On top of a toy's spinning core sits a tiny push switch, and a child has to reach it through a window in the cage. Design the button between the two.

Heights are from the top of the switch's plunger. The plunger is 1.8 mm across and travels 0.2 mm. The cover above it has its underside at 1.2 mm, and its 3.44 mm hole is guided up to 3.35 mm. The button must not fall out, and must not hold the switch down. The cage's spokes pass over it at 6.0 mm while the core spins at 3,200 rpm, and the core can rise 0.25 mm; nothing may touch. Finger force only, indoors. One per toy, 500,000 a year.

Two heights settle this part: it has to stand above its guide to be pressed, and stay below the spokes in flight. At 3.85 mm tall it is 0.5 mm proud of the guide, so 0.3 mm is still showing after the full 0.2 mm of travel. With the core raised 0.25 mm, and the loose button lifted 0.35 mm until its flange meets the cover, it keeps 1.55 mm under the spokes. The cost is that it is pressed with a fingernail.

The stem is 3.2 mm across at its foot and narrows with its draft, which gives 0.13 to 0.15 mm of play all round in the hole. A 4.6 mm flange at the foot cannot pass the cover. It is 0.85 mm thick, 0.35 mm short of the cover's underside, so the button lies loose on the plunger and never preloads it.

It is a simple PP moulding with draft on the stem and a 1 mm radius on the top edge.

CAD program (build123d, mm):

```python
"""Button."""

from math import radians, tan
from build123d import *

DRAFT, FINE_DRAFT = 1, 0.6
SLOPE, FINE_SLOPE = tan(radians(DRAFT)), tan(radians(FINE_DRAFT))
WALL = 0.75
BOARD_Z = 83
COVER_Z = 84.8
COVER_HIGH = 2.45
BUTTON_D = 3.2
BUTTON_FLANGE_D = 4.6
BUTTON_PROUD = 1.9
BUTTON_PLAY = 0.35
BOARD_THICK = 0.8
SWITCH_HIGH = 1.15
PLUNGER_HIGH = 0.35
BOARD_TOP = BOARD_Z + BOARD_THICK


def drafted(d, z0, z1, slope=SLOPE):
    """A round post or core pin, d across at z0, that narrows by the draft toward z1."""
    way = 1 if z1 > z0 else -1
    plane = Plane(origin=(0, 0, z0), z_dir=(0, 0, way))
    return Solid.make_cone(d / 2, d / 2 - abs(z1 - z0) * slope, abs(z1 - z0), plane)


# Stands on the switch's plunger, clear of the spokes as it spins, and is pressed with a fingernail; its flange keeps it in
under_cover = COVER_Z + COVER_HIGH - WALL - BOARD_TOP - SWITCH_HIGH - PLUNGER_HIGH
with BuildPart() as button:
    add(drafted(BUTTON_FLANGE_D, 0, under_cover - BUTTON_PLAY))
    add(drafted(BUTTON_D, 0, under_cover + WALL + BUTTON_PROUD, FINE_SLOPE))
    fillet(button.edges().sort_by(Axis.Z)[-1], 1)

result = button.part
```
